Two battery packs lie side by side on the flat inner face of a service lid and must stay put while the lid is carried about. The datum is the midpoint between the packs, on the lid's face.

- Each pack is 26 mm wide, 32 mm long and 15 mm thick, has its edges rounded to 3 mm, and weighs 22 g. Together they fill 52 by 32 mm.
- Two M4 threads in the lid, 36 mm to either side of the datum across the packs' width.
- Each pack's 2 mm lead leaves its top 20 mm to the side and 13 mm along from the datum, at the same end for both.
- The lid passes through an opening: stay within 43 mm to each side and 18.5 mm along each way.
- Packs are changed every year or two with a hex key.
- Quantity: 1,500 a year.

A strap over both packs needs only two screws and lets both out at once. I cut it from 1.5 mm sheet steel by laser, fold it and zinc plate it.

It is a hat section, 20 mm wide and 84 mm over its feet, with the two screw holes 72 mm apart. Inside it is 52.5 mm wide and 15.5 mm high, so the packs have 0.5 mm of play sideways and 0.5 mm under the roof. With none in height, a pack a little over 15 mm thick, or a leg folded a little short, would let the screws squeeze the cells.

The legs stop them sideways only. Two tabs from the roof therefore fold down over the packs' ends, 32.5 mm apart, which again leaves 0.5 mm. Over the tabs it measures 35.5 mm and passes the opening. The tabs are 30 mm wide, so the leads, 20 mm out, come up beside them. They clear the strap itself too: its cut edge lies 10 mm along from the datum and the near side of each lead 12 mm, and the packs' play takes up 0.25 mm of that, which leaves at least 1.75 mm. On a strap 24 mm wide the edge would lie at 12 mm as well, and the play could press a lead 0.25 mm onto the steel. That makes six folds in all.

The model, in CadQuery:

```python
"""Battery holder."""

import cadquery as cq

CLEARANCE = {3: 3.4, 4: 4.5, 5: 5.5, 6: 6.6, 8: 9, 10: 11}
STRAP_THICK = 1.5
BATTERY_SIZE = (26, 32, 15)
HOLDER_PITCH = 72
HOLDER_SIZE = (84, 20)  # narrow enough to clear the packs' leads
HOLDER_TAB = (30, 8)
BATTERY_PLAY = 0.5  # between the holder's legs, between its tabs, and under its roof
HOLDER_SPAN, HOLDER_ROOM, HOLDER_HEIGHT = 2 * BATTERY_SIZE[0] + BATTERY_PLAY, BATTERY_SIZE[1] + BATTERY_PLAY, BATTERY_SIZE[2] + BATTERY_PLAY


def strap(size, span, height, radius, pitch):
    """A hat section over something span wide and height high."""
    t, half = STRAP_THICK, span / 2
    hat = (
        cq.Workplane("XZ")
        .polyline([(0, height), (half, height), (half, 0), (size[0] / 2, 0), (size[0] / 2, t), (half + t, t), (half + t, height + t), (0, height + t)])
        .close()
        .extrude(size[1] / 2, both=True)
    )
    for (x, z), r in (((half, height), radius), ((half + t, height + t), radius + t), ((half, 0), 2 * t), ((half + t, t), t)):
        hat = hat.edges(cq.selectors.NearestToPointSelector((x, 0, z))).fillet(r)
    hat = hat.mirror("YZ", union=True)
    holes = cq.Workplane("XY").pushPoints([(pitch / 2, 0), (-pitch / 2, 0)]).circle(CLEARANCE[4] / 2).extrude(t)
    return hat.cut(holes)


HOLDER = (HOLDER_SIZE, HOLDER_SPAN, HOLDER_HEIGHT, STRAP_THICK, HOLDER_PITCH)

t, length, height, (width, drop) = STRAP_THICK, HOLDER_ROOM, HOLDER_HEIGHT, HOLDER_TAB
tabs = (
    cq.Workplane("YZ")
    .polyline([(0, height), (length / 2, height), (length / 2, height - drop), (length / 2 + t, height - drop), (length / 2 + t, height + t), (0, height + t)])
    .close()
    .extrude(width / 2, both=True)
)
for (y, z), r in (((length / 2, height), t), ((length / 2 + t, height + t), 2 * t)):
    tabs = tabs.edges(cq.selectors.NearestToPointSelector((0, y, z))).fillet(r)
tabs = tabs.mirror("XZ", union=True)

result = strap(*HOLDER).union(tabs)
```
